- Carries a robot's forearm drive (J4) and hangs on its elbow joint (J3).
- Datum: J4 axis is z, forward; J3 runs along x at y −110, z 0 (mm).
- J3 reducer at x −62, facing −x: 86 pilot, 14 M5 on a 98 circle. Motor adapter at x −37: 80 spigot with O-ring, five M5 on 123.
- J4 wheel: 106.4 across, z 82 to 90. Its pinion, 47.2 across, sits 75.2 away, 8.7° above +x.
- The pinion comes in from behind on a motor adapter at z 60 (four M6 on 36 × 104) and is pushed into mesh at assembly.
- Front plate at z 120: eight M5 × 90 pass through its 35 mm. Two 5 mm dowels place it, at x 10, y 92 and −88.
- Rear shaft seal 47 × 7 at z 60.
- Also at z 60, one M6 each: cable clip at x −10, y 54; cable bracket at x 0, y −46; earth wire at x −36, y 32.
- A 5 kg wire feeder sits at y 104: M6 at x 62 and 104, z 78 and 104.
- Peaks: 345 N m about J3, 100 N m about J4. Grease inside, spatter outside.
- 1,500 a year.

One casting can be both gearbox and joint, which saves a bolted interface. A356 from a gravity die suits the volume and keeps weight off the shoulder.

- **Gear room:** about 150 mm across and open to the front, so the die forms it without a sand core. A 12 mm rear wall carries seal and motor. Bosses inside keep most rear threads blind, so grease cannot follow them.
- **J3 lug:** 25 mm thick between reducer and adapter. At 345 N m each of the 14 M5 sees 345 / (14 × 0.049) ≈ 500 N of shear.
- **Motor face:** it has no pilot, since the teeth must set the centre distance. The 50 mm hole leaves 1.4 mm round the pinion for that movement.
- **Long screws:** their holes are 40 mm clear, then threaded. Pads at the back keep them closed.
- **Square corner:** it gives the feeder a flat seat; pockets from behind lighten it.

The lug lies across the gearbox, so the die's parting is stepped there.

CAD program (build123d, mm):

```python
"""Elbow casing."""

import math
from collections import namedtuple
from functools import cache
from build123d import *

RISE = 110  # J3 to the forearm's axis
DRAFT = 2
SLOPE = math.tan(math.radians(DRAFT))
STOCK = 2.5  # on cast faces that are machined
LEAD = 0.5  # lead-in of seats
PITCH = {3: 0.5, 4: 0.7, 5: 0.8, 6: 1, 8: 1.25, 10: 1.5, 12: 1.75}
CLEAR = {3: 3.4, 4: 4.5, 5: 5.5, 6: 6.6, 8: 9, 10: 11}
SINK = {3: 6.5, 4: 8, 5: 9.5, 6: 11, 8: 14}
SHORT = 0.2  # by which the adapter's bore is wider at its mouth
DOWEL, DOWEL_LENGTH, DOWEL_PROUD = 5, 10, 4  # ISO 2338
DOWEL_HOLE = DOWEL_LENGTH - DOWEL_PROUD + 1
NOTCH = 2  # width of the zero notches: at each axis two of them stand in line in the zero pose, and the encoder is mastered there
Unit = namedtuple("Unit", "outer flange height outer_circle outer_count outer_pilot inner inner_circle inner_count inner_pilot spline ratio")
J3_UNIT = Unit(142, 23, 30, 131, 10, 106, 112, 98, 14, 86, 80, 120)
SPIGOT = 4  # height of their pilots
BACKLASH = 0.04
Gear = namedtuple("Gear", "module teeth start end backlash", defaults=(BACKLASH,))
J4_PINION, J4_WHEEL = Gear(0.8, 57, 81, 90), Gear(0.8, 131, 82, 90)


def centres(a, b):
    return a.module * (a.teeth + b.teeth) / 2


def polar(radius, angle):
    return radius * math.cos(math.radians(angle)), radius * math.sin(math.radians(angle))


ARM_FACE = -92  # inner face of the arm, and the seat of the J3 unit
J3_WALL = ARM_FACE + J3_UNIT.height
J3_ADAPTER = J3_WALL + 25
J3_ADAPTER_CIRCLE = 123
J3_SPIGOT = 80
CASING_BACK = 60
CASING_FRONT = 120
CASING_TOP = 104
CASING_SIDE = 122
J4_MOTOR_ANGLE = 8.7
J4_MOTOR = polar(centres(J4_PINION, J4_WHEEL), J4_MOTOR_ANGLE)
J4_PINION_WAY = 50
J4_REAR_SEAL = (30, 47, 7)
WRIST_BOLTS = [polar(86, a) for a in (62, 100, 139, -139, -100, -62, -23)] + [(95, 40)]
WAYS = {sign + axis: tuple(int(sign + "1") * (axis == a) for a in "XYZ") for sign in "+-" for axis in "XYZ"}
WAYS["/X"] = (-0.8, 0, 0.6)  # of a slanted grease way
PLANES = {"X": Plane.YZ, "Y": Plane.ZX, "Z": Plane.XY}
Flat = namedtuple("Flat", "way at size rise keep", defaults=(STOCK + 1, 0))  # size: a diameter, or width, height and corner radius; keep: a boss in it
Seat = namedtuple("Seat", "way at d depth cored", defaults=(0,))  # a bore with a lead-in; cored: the hole that is there before
Holes = namedtuple("Holes", "way spots d depth sink", defaults=(None,))  # sink: diameter and depth of a counterbore
Reamed = namedtuple("Reamed", "way spots d depth sink", defaults=(None,))  # blind, H7
Taps = namedtuple("Taps", "way spots d depth drilled sink", defaults=(None, None))
Slot = namedtuple("Slot", "way at angle length d depth", defaults=(NOTCH, 1.5))  # about its middle: a zero notch or a keyseat
DowelSlot = namedtuple("DowelSlot", Slot._fields)  # its width is H7


def drill_depth(taps):
    return taps.drilled or taps.depth + 3 * PITCH[taps.d]


def facing(way, at):
    """The place at a point whose z looks along way."""
    return Plane(origin=at, x_dir=PLANES[way[1]].x_dir, z_dir=WAYS[way]).location


def ring(axis, at, circle, count, start=0):
    """Evenly spaced points on a circle about an axis."""
    plane = PLANES[axis]
    return [tuple(Vector(at) + plane.x_dir * u + plane.y_dir * v) for u, v in (polar(circle / 2, start + 360 * k / count) for k in range(count))]


def level(axis, at, points):
    """Points of a plan, given on the next two axes, at one place along an axis."""
    return [tuple(PLANES[axis].offset(at).from_local_coords(p)) for p in points]


def corners(u, v, about=(0, 0)):
    return [(about[0] + a * u, about[1] + b * v) for a, b in ((1, 1), (-1, 1), (-1, -1), (1, -1))]


def oblong(u0, u1, v0, v1, radius):
    return [(u0, v0, radius), (u1, v0, radius), (u1, v1, radius), (u0, v1, radius)]


def outline(points, way="+Z", at=0):
    """A face through corners (u, v, radius), at a place along an axis, that looks along way."""
    bends = []
    for k, (u, v, radius) in enumerate(points):
        corner = Vector(u, v)
        a, b = ((Vector(*points[j % len(points)][:2]) - corner).normalized() for j in (k - 1, k + 1))
        half = math.radians(a.get_angle(b)) / 2
        if radius:
            bends.append([corner + a * (radius / math.tan(half)), corner + (a + b).normalized() * (radius / math.sin(half) - radius), corner + b * (radius / math.tan(half))])
        else:
            bends.append([corner])
    edges = []
    for before, bend in zip(bends[-1:] + bends, bends):
        edges += [Edge.make_line(before[-1], bend[0])] + ([Edge.make_three_point_arc(*bend)] if bend[1:] else [])
    face = PLANES[way[1]].offset(at) * Face(Wire(edges))
    return face if face.normal_at().dot(Vector(WAYS[way])) > 0 else -face


def drafted(points, axis, start, end, edge=0, draft=DRAFT):
    """A prism along an axis that narrows from start to end, where its edge is rounded."""
    way = ("+" if end > start else "-") + axis
    with BuildPart() as prism:
        extrude(outline(points, way, start), abs(end - start), taper=draft)
        if edge:
            fillet(prism.faces().sort_by(Axis((0, 0, 0), WAYS[way]))[-1].edges(), edge)
    return prism.part


def spun(points, way="+Z", at=(0, 0, 0)):
    """A body of revolution through corners (r, z) or (r, z, radius)."""
    with BuildPart() as body:
        revolve(Plane.XZ * outline([(*p, 0)[:3] for p in points]), Axis.Z)
    return facing(way, at) * body.part


def boss(way, at, d, height):
    """A round, drafted boss that is d across at its top, which lies at a point."""
    return spun([(0, -height), (d / 2 + height * SLOPE, -height), (d / 2, 0), (0, 0)], way, at)


def cutter(feature):
    """What a feature takes away, about its own axis."""
    if isinstance(feature, Flat):
        if isinstance(feature.size, tuple):
            w, h, radius = feature.size
            return drafted(oblong(-w / 2, w / 2, -h / 2, h / 2, radius), "Z", 0, feature.rise, draft=0)
        return spun(oblong(feature.keep / 2, feature.size / 2, 0, feature.rise, 0))
    r, depth = feature.d / 2, feature.depth
    if isinstance(feature, (Slot, DowelSlot)):
        with BuildPart() as slot:
            with BuildSketch():
                SlotCenterToCenter(feature.length, feature.d, rotation=feature.angle)
            extrude(amount=-depth)
        return slot.part
    if isinstance(feature, Seat):
        return spun([(0, 0), (r + LEAD, 0), (r, -LEAD), (r, -depth), (0, -depth)])
    mouth = [(0, 0), (r, 0)]
    if feature.sink:
        wide, deep = feature.sink
        mouth = [(0, 0), (wide / 2, 0), (wide / 2, -deep), (r, -deep)]
    floor = [(r, -depth), (0, -depth)]
    if isinstance(feature, Taps) and drill_depth(feature) > depth:
        core = r - PITCH[feature.d] / 2
        floor = [(r, -depth), (core, -depth), (core, -drill_depth(feature)), (0, -drill_depth(feature))]
    return spun(mouth + floor)


def machine(features):
    """Cuts features into the part that is being built."""
    for feature in features:
        tool = cutter(feature)
        spots = [feature.at] if isinstance(feature, (Flat, Seat, Slot, DowelSlot)) else feature.spots
        with Locations(*[facing(feature.way, spot) for spot in spots]):
            add(tool, mode=Mode.SUBTRACT)


J3_AXIS, LUG_R = (-RISE, 0), 68
LUG_PLAN = [(-RISE - LUG_R, 40, 50), (-RISE - LUG_R, -LUG_R, 67), (-RISE + 60, -LUG_R, 67), (10, 64, 0), (-52, 64, 0), (-52, CASING_FRONT + STOCK, 0), (-100, CASING_FRONT + STOCK, 0)]
ROUND_SIDE = [(-34, CASING_TOP + 4, 10), (-87, 50, 60), (-87, -48, 70), (-42, -99, 70), (46, -99, 90)]
CASING_PLAN = [*ROUND_SIDE, (88, -50, 10), (CASING_SIDE + 2, -50, 6), (CASING_SIDE + 2, CASING_TOP + 4, 6)]
CASING_POCKETS = [[(49, 72, 5), (102, 72, 5), (102, 28, 5), (115, 28, 5), (115, 86, 5), (49, 86, 5)], oblong(86, 114, -31, -16, 5), oblong(68, 87, 42, 55, 5)]
FEEDER_SCREWS = [(x, CASING_TOP, z) for x in (62, 104) for z in (78, 104)]
J4_ADAPTER_SCREWS = corners(18, 52, J4_MOTOR)
CASING_PLUG, EQUIPMENT_HOLES = (113, 18), [(59, 94), (114, 94), (114, -22)]
BACK_SCREWS = ELBOW_CLIP, AXIS_BRACKET, ELBOW_EARTH = [(-10, 54), (0, -46), (-36, 32)]
J4_DOWELS = level("Z", CASING_FRONT, [(10, 92), (10, -88)])
GREASE_WAY = Holes("/X", [(CASING_PLUG[0] - 18, CASING_PLUG[1], CASING_FRONT - 4.5)], 5, 21.5, (7, 11))  # from a spot face in the gear room to the plug
CASING_CUTS = [
    Flat("+Z", (18, 0, CASING_FRONT), (250, 250, 40)),
    Holes("+Z", level("Z", CASING_FRONT, WRIST_BOLTS), CLEAR[5], 40),
    Taps("+Z", level("Z", CASING_FRONT - 40, WRIST_BOLTS), 5, 16.5, 18),
    Taps("+Z", [(*CASING_PLUG, CASING_FRONT)], 8, 10, 24),
    Reamed("+Z", J4_DOWELS, DOWEL, DOWEL_HOLE),
    Taps("+Z", level("Z", CASING_FRONT, EQUIPMENT_HOLES), 4, 6),
    Flat("-Z", (*J4_MOTOR, CASING_BACK), (104, 130, 10), 5),
    Flat("-Z", (0, 0, CASING_BACK), 60, 5),
    Seat("-Z", (0, 0, CASING_BACK), J4_REAR_SEAL[1], J4_REAR_SEAL[2]),
    Holes("-Z", [(0, 0, CASING_BACK)], 36, 14),
    Holes("-Z", [(*J4_MOTOR, CASING_BACK)], J4_PINION_WAY, 14),
    Taps("-Z", level("Z", CASING_BACK, J4_ADAPTER_SCREWS), 6, 14),
    *[Flat("-Z", spot, 28, 5) for spot in level("Z", CASING_BACK, BACK_SCREWS)],
    Taps("-Z", level("Z", CASING_BACK, BACK_SCREWS), 6, 12),
    Flat("-X", (J3_WALL, *J3_AXIS), 150, 30),
    Seat("-X", (J3_WALL, *J3_AXIS), J3_UNIT.inner_pilot, SPIGOT + 1),
    Seat("-X", (J3_WALL + SPIGOT + 1, *J3_AXIS), J3_SPIGOT, 19),
    Slot("-X", (J3_WALL, -RISE - LUG_R + 2, 0), 0, 8),
    Flat("+X", (J3_ADAPTER, -RISE - 10, -20), (160, 154, 32), 7),
    Seat("+X", (J3_ADAPTER, *J3_AXIS), J3_SPIGOT + SHORT, 2),  # leads the O-ring in
    Holes("+X", ring("X", (J3_ADAPTER, *J3_AXIS), J3_UNIT.inner_circle, J3_UNIT.inner_count), CLEAR[5], 26, (SINK[5], 6)),
    Taps("-X", ring("X", (J3_WALL, *J3_AXIS), J3_ADAPTER_CIRCLE, 5, 270), 5, 26, 26),
    Flat("+Y", (45, CASING_TOP, 90), (110, 200, 32), 6),
    Taps("+Y", FEEDER_SCREWS, 6, 13),
]


def lug_wedge():
    """The lug's two sides, with their draft."""
    return drafted([(-70, J3_WALL - 1.5, 0), (126, J3_WALL - 5, 0), (126, J3_ADAPTER + 5, 0), (-70, J3_ADAPTER + 1.5, 0)], "Y", -200, 50, draft=0)


@cache
def casing_body():
    with BuildPart() as body:
        extrude(outline(LUG_PLAN, "+X", -80), 60)
        add(lug_wedge(), mode=Mode.INTERSECT)
        add(drafted(CASING_PLAN, "Z", CASING_FRONT + STOCK, CASING_BACK + 1.5, 4))
        add(drafted(oblong(J4_MOTOR[0] - 46, J4_MOTOR[0] + 46, J4_MOTOR[1] - 59, J4_MOTOR[1] + 59, 8), "Z", CASING_BACK + 8, CASING_BACK - 2))
        add(boss("-Z", (0, 0, CASING_BACK - 2), 55, 6))
        for spot in level("Z", CASING_BACK - 2, BACK_SCREWS):
            add(boss("-Z", spot, 22, 6))
        for spot in level("Z", CASING_BACK, WRIST_BOLTS):  # pads keep the holes of these bolts blind
            add(boss("-Z", spot, 14, 6))
    return body.part


@cache
def casing_room():
    with BuildPart() as room:
        add(spun([(0, CASING_BACK + 12), (75, CASING_BACK + 12, 5), (77, CASING_FRONT + 4), (0, CASING_FRONT + 4)]))
        add(spun([(0, CASING_BACK + 11), (26, CASING_BACK + 11, 3), (28, CASING_FRONT + 4), (0, CASING_FRONT + 4)], at=(*J4_MOTOR, 0)))
        for spot in level("Z", CASING_BACK + 21, [*BACK_SCREWS, J4_ADAPTER_SCREWS[2]]):  # bosses keep these threads out of the grease
            add(boss("+Z", spot, 16, 11), mode=Mode.SUBTRACT)
    return room.part


def casing_pockets():
    return [drafted(plan, "Z", CASING_BACK - 3, CASING_FRONT - 12, 2) for plan in CASING_POCKETS]


with BuildPart() as casing:
    add(casing_body())
    add([casing_room(), *casing_pockets()], mode=Mode.SUBTRACT)
    machine([*CASING_CUTS, GREASE_WAY])

result = casing.part
```
